- Fixed base of a Ø27.5 outrunner motor that turns a camera without gears. It carries stator and bearings.
- Datum: the mounting face at z = 0, on the shaft axis.
- Mounting plate: 2 thick, Ø3.2 holes at (±9.5, 0) and (0, ±8), M3 × 6 screws from behind.
- Stator: bore Ø9 H7, outside Ø22, stack from z = 9 to 17, coils 1.5 beyond each end. Magnets run 0.3 outside it.
- Two bearings, 3 × 7 × 3: the lower from z = 0.3, the upper ending at z = 18 under the shaft's shoulder.
- The rotor's Ø27.5 rim turns from z = 7.5 upward.
- Three Ø1.3 leads leave sideways, midway between two screws.
- Load: 46 N on the upper bearing in a 5 g landing.
- Air at -10 to 40 °C; winding heat of 1.8 W must get out.
- 4,000 a year.

A 0.3 mm magnet gap asks for a stator and bearings on one true axis, so this is a turned part. Aluminium 6061 is light and carries heat from the winding. Vents, screw holes and lead notch are milled afterwards, and the part is anodised.

The flange ends at z = 7, leaving 0.5 mm under the rotor's rim. The screws get 4 mm of thread in it. Four Ø6.6 vents sit between the screws, and one opens into a 4.5 mm notch for the leads.

A Ø10.5 collar stops the stator at z = 9. The tube above it is Ø9.035, held to 0/-0.01, so at least 0.010 mm of interference remains in a Ø9 H7 bore. At -10 °C aluminium shrinks only 0.003 mm more than steel.

Above z = 14 the tube drops to Ø8.9, so the press fit can't pinch the upper bearing. Both seats are Ø7.02, a slip fit for retaining compound.

CAD program (build123d, mm):

```python
"""Motor base."""

from build123d import *

SCREW_PILOT = 3
MOTOR_D = 27.5
STATOR_HOLES = [(9.5, 0), (-9.5, 0), (0, 8), (0, -8)]  # 16 x 19 M3 motor face
BASE_FACE_D, BASE_CONE, BASE_HEIGHT = 24, 3, 7
VENT_D, VENT_RADIUS, VENT_COUNT = 6.6, 9.3, 4
LEAD_ANGLE, LEAD_NOTCH, LEAD_NOTCH_DEPTH = -45, 4.5, 4.2
STATOR_BORE, STATOR_PRESS = 9, 0.035  # the stator is bought with an H7 bore
LAND_TOP, TUBE_NECK_D = 14, 8.9  # the stator grips below the upper bearing seat, so as not to pinch it
COLLAR_D, TUBE_D, TUBE_BORE, TUBE_TOP = 10.5, STATOR_BORE + STATOR_PRESS, 6, 18
BEARING_D = 7
BEARING_WIDTH = 3
SEAT_D = BEARING_D + 0.02  # a slip fit with retaining compound, so that the bearings keep their clearance
LEAD_IN = 0.3
STATOR_AT = 9
SHIM = 0.3

seat, c = SEAT_D / 2, LEAD_IN
with BuildPart() as base:
    with BuildSketch(Plane.XZ):
        Polygon((seat + c, 0), (BASE_FACE_D / 2, 0), (MOTOR_D / 2, BASE_CONE), (MOTOR_D / 2, BASE_HEIGHT), (COLLAR_D / 2, BASE_HEIGHT),
                (COLLAR_D / 2, STATOR_AT), (TUBE_D / 2, STATOR_AT), (TUBE_D / 2, LAND_TOP - c), (TUBE_NECK_D / 2, LAND_TOP),
                (TUBE_NECK_D / 2, TUBE_TOP - c), (TUBE_NECK_D / 2 - c, TUBE_TOP),
                (seat + c, TUBE_TOP), (seat, TUBE_TOP - c), (seat, TUBE_TOP - BEARING_WIDTH), (TUBE_BORE / 2, TUBE_TOP - BEARING_WIDTH),
                (TUBE_BORE / 2, SHIM + BEARING_WIDTH), (seat, SHIM + BEARING_WIDTH), (seat, c), align=None)
    revolve(axis=Axis.Z)
    with BuildSketch():
        with PolarLocations(VENT_RADIUS, VENT_COUNT, LEAD_ANGLE):
            Circle(VENT_D / 2)
        with Locations(STATOR_HOLES):
            Circle(SCREW_PILOT / 2)
    extrude(amount=BASE_HEIGHT, mode=Mode.SUBTRACT)
    with Locations(Rot(0, 0, LEAD_ANGLE) * Pos(VENT_RADIUS, 0)):
        Box(VENT_D, LEAD_NOTCH, LEAD_NOTCH_DEPTH, align=(Align.MIN, Align.CENTER, Align.MIN), mode=Mode.SUBTRACT)

result = base.part
```
